A weather cover will later be fitted to a hanging goods carrier. Until then the carrier works without it, but the points to screw it to must be there from the start.

Datum: an M3 screw in the carrier's side, near a corner, with a captive nut behind it.
- The flat around the screw is 22 mm wide. Its nearer edge is 8 mm from the screw, and it is free for 100 mm upward.
- The cover comes with two M3 screws, 29 and 47 mm straight above the datum. It goes on from outside, with no access behind.
- The cover pulls outward with up to 20 N at each mount.
- Two mounts a carrier, 40 a year, outdoors.

With no access behind, the cover's screws need threads in the mount itself. A 3 mm aluminium strip gives M3 six turns, enough for 20 N, and needs neither nuts nor bends. It is laser-cut, tapped and tumbled. The flat closes the threads behind, so the cover's screws may reach at most 3 mm into the strip: a longer one meets the flat before it clamps the cover.

The strip is 14 mm wide. Centred on the screw it reaches 7 mm to each side and stays within the flat's nearer edge. It runs from 7 mm below the screw to 56 mm above, with a 3.4 mm hole at the datum and the threads at 29 and 47 mm.

A pull of 20 N at the top thread bends it at the lower hole, where 10.6 mm of width is left: 20 x 47 / 15.9 = 59 MPa. A single screw lets the strip swing while it is bare; the cover, once on, holds it upright.

CAD program (CadQuery, mm):

```python
"""Fairing mount. The weather fairing, when it is fitted, screws to its two upper holes."""

import cadquery as cq

CLEAR = {2: 2.4, 2.5: 2.9, 3: 3.4, 4: 4.5, 5: 5.5, 6: 6.6}  # clearance holes, ISO 273
MOUNT_TAPS = (29, 47)

plate = (
    cq.Workplane("XY")
    .moveTo(0, 24.5)
    .rect(14, 63)
    .extrude(3)
    .edges("|Z")
    .fillet(2)
)
plate = plate.cut(cq.Workplane("XY").circle(CLEAR[3] / 2).extrude(3))
plate = plate.cut(
    cq.Workplane("XY").pushPoints([(0, y) for y in MOUNT_TAPS]).circle(3 / 2).extrude(3)
)

result = plate
```
